This carrier holds a lens and camera, about 1 kg, and rocks ±5° on a curved way. Datum: middle of its top face. The tilt axis runs across, along y, 57 above.

Below, on a 60 x 60 block, is a dovetail ridge curved about that axis. Its foot, at radius 75, is 40.3 wide and upright for 2 mm; from there 60° flanks widen it to 45 at its top, at radius 69. A brass strip fills the near side and is adjusted by three M3 screws, to take up play.

On top: a lens clamp, 60 x 60, with M3 screws at y ±25.5 and 3 mm dowels at (−20, −17) and (20, 17). Through the middle hangs a toothed sector, 7.96 wide and 25 long, with ears 48 long and 2.7 thick and M3 screws at x ±19.5.

Also hanging into slots in the ridge: a 3 mm stop pin at (0, 13), and an M3 cap screw at (−1.5, −9) that a spring pushes.

The cradle must hook under the ridge yet go on from above, so only the far flank is cut in the solid. The near side is a straight-walled groove for the brass strip, with three M3 threads through its wall.

It starts as a 60 x 60 x 23 mm block of aluminium 6061-T6. The rails are milled in arcs of 74.98 mm radius, which gives a running fit. The groove's floor lies at radius 68, 1 mm clear of the ridge, so the round that the ball mill leaves in the undercut corner touches nothing, provided that the mill is no more than 1.3 mm in diameter: in a 60° corner the round climbs 1.5 times its radius. That undercut needs the five-axis machine. The finished ways are anodised, since they slide.

The sector's pocket is 8.3 mm wide, so its two screws locate it and not the walls. The stop pin is pressed into a through hole. The cap screw's head is sunk 6 mm, below the lens clamp. The clamp's threads are 6 mm deep and its dowel holes 4 mm. A line on the near face reads the angle.

The model, in CadQuery:

```python
"""Tilt cradle. The far flank of its dovetail is cut in the solid; the near one is the gib."""

import math
import cadquery as cq

CHANNEL_Z = 190.5
FOCUS = dict(bed=6, top=12.5, pad=2.5)
RUN, PRESS = 0.04, 0.02  # play of a running fit, and interference of a press fit, on the diameter
LEAD_IN = 0.3
TICK_W = 0.3
TICK_DEPTH = 0.15
DOVETAIL_H = 6
FLANK = math.tan(math.radians(30))  # of a 60 degree dovetail
TILT_W, TILT_PLATE_T = 60, 6.5
TILT_PLATE_Z = CHANNEL_Z + FOCUS["bed"] + FOCUS["top"] + FOCUS["pad"]
TILT_Z = TILT_PLATE_Z + TILT_PLATE_T
PIVOT_Z = 298
WAY_R = 75
RIDGE_R, RIDGE_HALF, GROOVE_HALF = WAY_R - DOVETAIL_H, 19, 25.5
TOE_H = 2.5
GROOVE_R = RIDGE_R - 1  # floor of the cradle's groove: the round that the ball mill leaves in its corner clears the ridge
TILT_INDEX_L = 1.2
CRADLE_Z = 241  # its top
POCKET_R = 2
TILT_GIB_ANGLES = (-18, 0, 18)
TILT_GIB_R = 71.8
STOP_PIN_Y = 13
PIN_D = 3
SECTOR = dict(seat=8.3, length=25, ears=48, ear_t=3, screw_x=19.5)
PEG = dict(m=3, sink=6, x=-1.5, y=-9)  # a screw in the cradle, which a spring pushes
CLAMP_SCREW_Y = 25.5
CLAMP_TAP = 6
CLAMP_PINS, CLAMP_PIN_L = [(-20, -17), (20, 17)], 8  # two dowels hold the lens clamp in line
PITCH = {2: 0.4, 2.5: 0.45, 3: 0.5, 4: 0.7, 5: 0.8, 6: 1, 8: 1.25}
CAP_HEAD = {2: 3.8, 2.5: 4.5, 3: 5.5, 4: 7, 5: 8.5}
REAM_STOCK = 0.2
REAM_RUN_OUT = 0.6
BOTH = (-1, 1)


def pocket(length, depth):
    """A pocket for the sector, open at the top of the cradle."""
    return cq.Workplane("XY").rect(length + 2 * POCKET_R, SECTOR["seat"]).extrude(-depth).edges("|Z").fillet(POCKET_R)


def ridge_half(r):
    """Half the width of the curved dovetail at this radius."""
    return RIDGE_HALF + (WAY_R - r) * FLANK


half, rail = TILT_W / 2, WAY_R - RUN / 2
height, pivot = CRADLE_Z - TILT_Z, PIVOT_Z - CRADLE_Z
corner, toe = (ridge_half(r) + RUN / 2 for r in (GROOVE_R, WAY_R - TOE_H))

# (y, radius) corners about the tilt axis
section = [(-half, rail), (-GROOVE_HALF, rail), (-GROOVE_HALF, GROOVE_R), (corner, GROOVE_R), (toe, WAY_R - TOE_H), (toe, rail),
           (half, rail), (half, WAY_R + half), (-half, WAY_R + half)]
way = (
    cq.Workplane("YZ")
    .polyline([(y, pivot - r) for y, r in section])
    .close()
    .revolve(360, (0, pivot, 0), (1, pivot, 0))
)

tilt_gib_places = [(TILT_GIB_R * math.sin(math.radians(a)), pivot - TILT_GIB_R * math.cos(math.radians(a))) for a in TILT_GIB_ANGLES]
gib_holes = (
    cq.Workplane("XZ", origin=(0, -half, 0))
    .pushPoints(tilt_gib_places)
    .circle(3 / 2)
    .extrude(-(half - GROOVE_HALF))
)

index_line = cq.Workplane("XY", origin=(0, -half, -height)).box(
    TICK_W, TICK_DEPTH, height + pivot - WAY_R + TILT_INDEX_L, centered=(True, False, False)
)

pin_seat = PIN_D - PRESS
clamp_screws = [(0, j * CLAMP_SCREW_Y) for j in BOTH]

cradle = (
    cq.Workplane("XY")
    .rect(TILT_W, TILT_W)
    .extrude(-height)
    .cut(way)
    .cut(gib_holes)
    .cut(index_line)
    # Seats of sector, stop pin and peg, and threads
    .cut(pocket(SECTOR["length"], height))
    .cut(pocket(SECTOR["ears"], SECTOR["ear_t"]))
    .pushPoints([(i * SECTOR["screw_x"], 0) for i in BOTH])
    .hole(3, height)
    .pushPoints([(0, STOP_PIN_Y)])
    .cskHole(pin_seat, pin_seat + 2 * LEAD_IN, 90, height)
    .pushPoints([(PEG["x"], PEG["y"])])
    .cboreHole(PEG["m"], CAP_HEAD[PEG["m"]] + 1, PEG["sink"], height)
    # Blind threads; the core hole goes two pitches deeper
    .pushPoints(clamp_screws)
    .hole(3, CLAMP_TAP)
    .pushPoints(clamp_screws)
    .hole(3 - PITCH[3], CLAMP_TAP + 2 * PITCH[3])
    # Blind seats; the pilot goes a little deeper
    .pushPoints(CLAMP_PINS)
    .cskHole(pin_seat, pin_seat + 2 * LEAD_IN, 90, CLAMP_PIN_L / 2)
    .pushPoints(CLAMP_PINS)
    .hole(pin_seat - REAM_STOCK, CLAMP_PIN_L / 2 + REAM_RUN_OUT)
)

result = cradle
```
